- Purpose: two of these plates, 116 mm apart, carry a pair of track wheels between them and rock on a pivot, so both wheels stay on the ground.
- Datum: the pivot's centre, with an M20 bolt through it.
- Wheel axles, also M20: 149 mm ahead and 149 mm behind, both 82 mm below.
- The track's inner face lies 157 mm below the datum. Fixed leg tubes stand 249 mm ahead and 278 mm behind, so the plate must end before them.
- Motion: 4° each way, up to 10° over a bump.
- Load on each plate: 830 N at the pivot, shared by the two axles.
- Stones and packed mud.
- Yearly need: 1,200.

Three bolt holes in one plane call for a flat part, laser-cut from 6 mm S235 with no second operation.

The outline is the band drawn round three eyes: 32 mm radius at the pivot and 28 mm at the axles. Its lower edge runs straight from axle to axle and ties them directly. At the pivot the plate is therefore 142 mm deep, and with the bolt hole taken out its section modulus is about 15,600 mm³. Half the load on each arm gives 415 x 149 = 62 N m, or about 4 MPa, so vertical load does not govern the thickness.

The lowest point is 110 mm below the pivot, 47 mm above the track. That leaves room for the swing: at 10° an axle drops about 25 mm. The plate ends 177 mm from the pivot, well short of the legs. All three holes are 20.5 mm, to take the M20 bolts freely.

CAD program (CadQuery, mm):

```python
"""Bogie plate."""

import math
import cadquery as cq

CLEAR = {3: 3.4, 4: 4.5, 5: 5.5, 6: 6.6, 8: 9, 10: 11, 12: 13, 16: 17.5, 20: 20.5}  # clearance holes
PLATE = 6
BELT = 16
LUG = 17
WHEEL_R = 75
WHEEL_Z = WHEEL_R + BELT + LUG
BOGIE_Z = 190
BOGIE_ARM = 149
AXLE = 20
BOGIE_EYE = 28


def polar(centre, radius, angle):
    return centre[0] + radius * math.cos(angle), centre[1] + radius * math.sin(angle)


def tangent_normals(circles):
    """Round circles (u, v, r), listed anticlockwise: the outward angle of the tangent from each to the next."""
    return [math.atan2(d - b, c - a) - math.acos((r - q) / math.hypot(c - a, d - b))
            for (a, b, r), (c, d, q) in zip(circles, circles[1:] + circles[:1])]


def wrap(*circles, on="XY"):
    """The outline of a band drawn round the circles."""
    circles = list(circles)
    normals = tangent_normals(circles)
    outline = cq.Workplane(on).moveTo(*polar(circles[0], circles[0][2], normals[-1]))
    for k, circle in enumerate(circles):
        after, come, go = circles[(k + 1) % len(circles)], normals[k - 1], normals[k]
        middle = come + (go - come) % math.tau / 2
        outline = (
            outline
            .threePointArc(polar(circle, circle[2], middle), polar(circle, circle[2], go))
            .lineTo(*polar(after, after[2], go))
        )
    return outline.close()


drop = WHEEL_Z - BOGIE_Z
plate = (
    wrap((BOGIE_ARM, drop, BOGIE_EYE), (0, 0, BOGIE_EYE + 4), (-BOGIE_ARM, drop, BOGIE_EYE), on="YZ")
    .pushPoints([(0, 0), (BOGIE_ARM, drop), (-BOGIE_ARM, drop)])
    .circle(CLEAR[AXLE] / 2)
    .extrude(PLATE / 2, both=True)
)

result = plate
```
